Inside a robot's wrist, a servo motor drives a reducer directly. This part carries the motor and keeps its seat in line with the reducer's within 0.03 mm.

The reducer sits in a 116 mm H7 bore, which ends at a shoulder; that shoulder is the datum. The reducer's back is 14.5 mm in front of it, and its 28 mm input hub comes to 8 mm in front. Behind the shoulder is the motor's room, 86 mm square. On one side a cable channel widens it to 56 mm from the centre.

The motor has an 80 mm square flange that lies in the datum plane, with a 70 mm spigot 5 mm long, four holes for M5 on a 90 mm circle and a 19 mm shaft. It weighs 3.3 kg and reacts with up to 5.1 N m. Motor and part go in together from the reducer's end. 300 a year.

The surest way to line up motor and reducer is to centre both in the same bore. The plate is therefore a disc of 115.98 mm that fits the reducer's 116 mm bore. Its rim and the 70 mm motor seat are turned in one chucking, so no second set-up adds an error. The material is 6061-T6.

In an H7 bore the play alone can miss the 0.03 mm. The rim is held to ±0.011 mm and an H7 bore may reach 116.035 mm, so the play is up to 116.035 - 115.969 = 0.066 mm, and the motor's seat can lie 0.033 mm off. The wrist's designer is therefore asked to hold the bore to H6, 116.022 mm at most. The reducer still fits, as H6 lies within H7. Play then puts the seat at most (116.022 - 115.969) / 2 = 0.0265 mm off, which leaves 0.0035 mm for the error between rim and seat. A position tolerance of 0.03 mm on the seat would allow 0.015 mm, and 0.0265 + 0.015 = 0.0415 mm would miss again. The drawing therefore asks for a coaxiality of 0.007 mm between seat and rim, which a good lathe holds in one chucking. With both, the seat lies at most 0.0265 + 0.0035 = 0.03 mm off, which just meets the need. While the bore stays H7, the seat can lie 0.033 + 0.0035 = 0.0365 mm off and misses it, so the bore must be changed before the plate is made.

It is 12 mm thick, which leaves 2.5 mm to the reducer's back. The motor seat is 6 mm deep for the 5 mm spigot. Beyond it a 34 mm hole clears the 28 mm input hub by 3 mm all round.

Four M5 threads take the motor. Three more M5 screws hold the plate to the shoulder, 51 mm from the centre. There is no fourth, because the cable channel has taken the metal on that side. Their heads are sunk 6 mm, below the face that looks at the reducer.

CAD program (OpenSCAD, mm):

```openscad
// J6 motor plate. Carries the J6 motor in line with its reducer

$fn = 192;

LEAD = 0.5;  // lead-in chamfer
CLOSE_PLAY = 0.02;  // off the rim's diameter; the bore must be held to H6
CLEAR = 5.5;  // M5
SINK = 10;  // M5
J6_REDUCER_SPIGOT = 116;
J6_MOTOR_SPIGOT = 70;
J6_MOTOR_CIRCLE = 90;
J6_MOTOR_SCREW = 5;
MOTOR_PILOT = 5;
J6_PLATE_T = 12;
J6_PLATE_SCREWS = [[51, 0], [0, 51], [0, -51]];
eps = 0.01;

// The solid of a closed profile [diameter, z] about z.
module turned(profile) {
    rotate_extrude()
        polygon([for (p = profile) [p[0] / 2, p[1]]]);
}

// Clearance holes whose screw heads bear at level.
module counterbored(level, spots) {
    for (s = spots) translate(s) {
        translate([0, 0, -eps])
            cylinder(d = CLEAR, h = J6_PLATE_T + 2 * eps);
        translate([0, 0, level])
            cylinder(d = SINK, h = J6_PLATE_T - level + eps);
    }
}

module motor_holes() {
    for (a = [45 : 90 : 315])
        rotate([0, 0, a])
            translate([J6_MOTOR_CIRCLE / 2, 0, -eps])
                cylinder(d = J6_MOTOR_SCREW, h = J6_PLATE_T + 2 * eps);
}

// rim d within 0.011 either way; the motor's seat coaxial with it within 0.007, both turned in one chucking
d = J6_REDUCER_SPIGOT - CLOSE_PLAY;
seat = J6_MOTOR_SPIGOT;

difference() {
    turned([
        [seat + 2 * LEAD, 0],
        [d - 2 * LEAD, 0],
        [d, LEAD],
        [d, J6_PLATE_T],
        [34, J6_PLATE_T],
        [34, MOTOR_PILOT + 1],
        [seat, MOTOR_PILOT + 1],
        [seat, LEAD]
    ]);
    counterbored(6, J6_PLATE_SCREWS);
    motor_holes();
}
```
